Inside a pallet robot's fork, scissor rollers run in tracks cut through a side bar. The cuts weaken the bar and leave the rollers' pins free to slide out. Design the piece that cures both.

Datum: fork root, x negative toward the tip; y from the fork's middle; z from the floor, fork lowered.

- Bar: 10 thick, outer face y 74, top z 81. Tracks: x −419 to −615 and −744 to −940, z 25 to 59.4.
- Fork floor: top at z 25, reaching y 79.
- Roller pins, 20 mm, must go in from outside at x −598.4 and −923.4, z 42. Plugs of 22 mm then close the way.
- A fixed pin at x −635, z 42 ends at y 78.4; its retaining ring needs 15 mm radius.
- A moving channel's flange has its inner face at y 81.5. Beyond x −942 it closes inward, with its lower edge at z 58.

Shear is 1.5 kN per side. Four per robot, 800 a year.

Over a track the bar is only a strip 10 x 21.6 mm. Carrying 1.5 kN across 196 mm, it would bend with 1500 x 98 = 147 N m, or 190 MPa, and sag with it. A plate welded outside the bar and down to the floor takes that shear directly.

Only 7.5 mm lies between bar and flange, so I use 4 mm S355, laser-cut, from x −395 to −968 and z 25 to 75. At its weakest over a track, beside a plug hole, 28 mm of height remains: 1500 / (28 x 4) = 13 MPa.

The same plate shuts the roller pins in. Two holes, reamed to 21.97 mm, let the pins through and then hold pressed plugs; their mouths are chamfered.

An arch 34 mm wide clears the fixed pin and its ring. It falls between the tracks, where the bar is solid. Toward the tip the top edge drops to z 53, 5 mm under the flange that closes in there.

The part in build123d (millimetres):

```python
"""Track web. Welded to the floor and the outside of a side bar, it closes the rollers' tracks and carries the shear past them. Here y = 0 is the middle of its thickness, which lies 76 from the fork's middle; x and z are the fork's."""

import math
from build123d import *

ADD = Mode.ADD
CUT = Mode.SUBTRACT
PLATE = 6
THIN = 5
FORK_T = 75
FORK_LOW = 95
FORK_Z = FORK_LOW - FORK_T
TIP_Z = 58
WEB_Z, TRAY_Z = FORK_LOW - PLATE, FORK_Z + THIN
LINK_L = 290
TRACK_ROLLER_D = 34
PRESS = 0.03
LOW_Z, HIGH_Z = TRAY_Z + TRACK_ROLLER_D / 2, WEB_Z - TRACK_ROLLER_D / 2
SPAN = math.sqrt(LINK_L**2 - (HIGH_Z - LOW_Z) ** 2)
PIVOTS = (-310, -635)
TRACK_WEB_T = 4
TRACK_WEB_X = (-968, -395)
TRACK_WEB_TOP = 75
PLUG_D = 22
LEAD_IN = 0.5


def side(y=0):
    """A lengthwise plane: x and z. It extrudes toward -y."""
    return Plane.XZ.offset(-y)


def rounded_face(points):
    """A face through (x, y) or (x, y, corner radius)."""
    if sum(a[0] * b[1] - a[1] * b[0] for a, b in zip(points, [*points[1:], points[0]])) < 0:
        points = points[::-1]
    corners, edges = [], []
    for k, point in enumerate(points):
        a, p, b = (Vector(*q[:2]) for q in (points[k - 1], point, points[(k + 1) % len(points)]))
        r, u, v = point[2] if len(point) > 2 else 0, (a - p).normalized(), (b - p).normalized()
        half = math.radians(u.get_angle(v)) / 2
        corners.append((p + u * (r / math.tan(half)), p + (u + v).normalized() * (r / math.sin(half) - r), p + v * (r / math.tan(half))) if r else (p,))
    for corner, following in zip(corners, [*corners[1:], corners[0]]):
        if len(corner) == 3:
            edges.append(Edge.make_three_point_arc(*corner))
        if (corner[-1] - following[0]).length > 1e-6:
            edges.append(Edge.make_line(corner[-1], following[0]))
    return Face(Wire(edges))


def outline(*points, mode=ADD):
    add(rounded_face(list(points)), mode=mode)


def field(u0, u1, v0, v1, r=0, mode=ADD):
    outline((u0, v0, r), (u1, v0, r), (u1, v1, r), (u0, v1, r), mode=mode)


def holes(d, points):
    with Locations(*points):
        Circle(d / 2, mode=CUT)


def lead_in(part, *diameters):
    """Chamfers the mouths of the bores that have these diameters."""
    chamfer([e for e in part.edges().filter_by(GeomType.CIRCLE) if e.is_closed and any(abs(2 * e.radius - d) < 1e-3 for d in diameters)], LEAD_IN)


(front, back), arch = TRACK_WEB_X, 17
with BuildPart() as web:
    with BuildSketch(side(TRACK_WEB_T / 2)):
        outline((back, TRAY_Z), (back, TRACK_WEB_TOP, 10), (front + 30, TRACK_WEB_TOP, 10), (front + 13, TIP_Z - 5, 10), (front, TIP_Z - 5, 6), (front, TRAY_Z))
        field(PIVOTS[1] - arch, PIVOTS[1] + arch, 0, LOW_Z + arch, arch, CUT)  # room for the foot pin's circlip
        holes(PLUG_D - PRESS, [(x - SPAN, LOW_Z) for x in PIVOTS])  # the slide pins go in here
    extrude(amount=TRACK_WEB_T)
    lead_in(web, PLUG_D - PRESS)

result = web.part
```
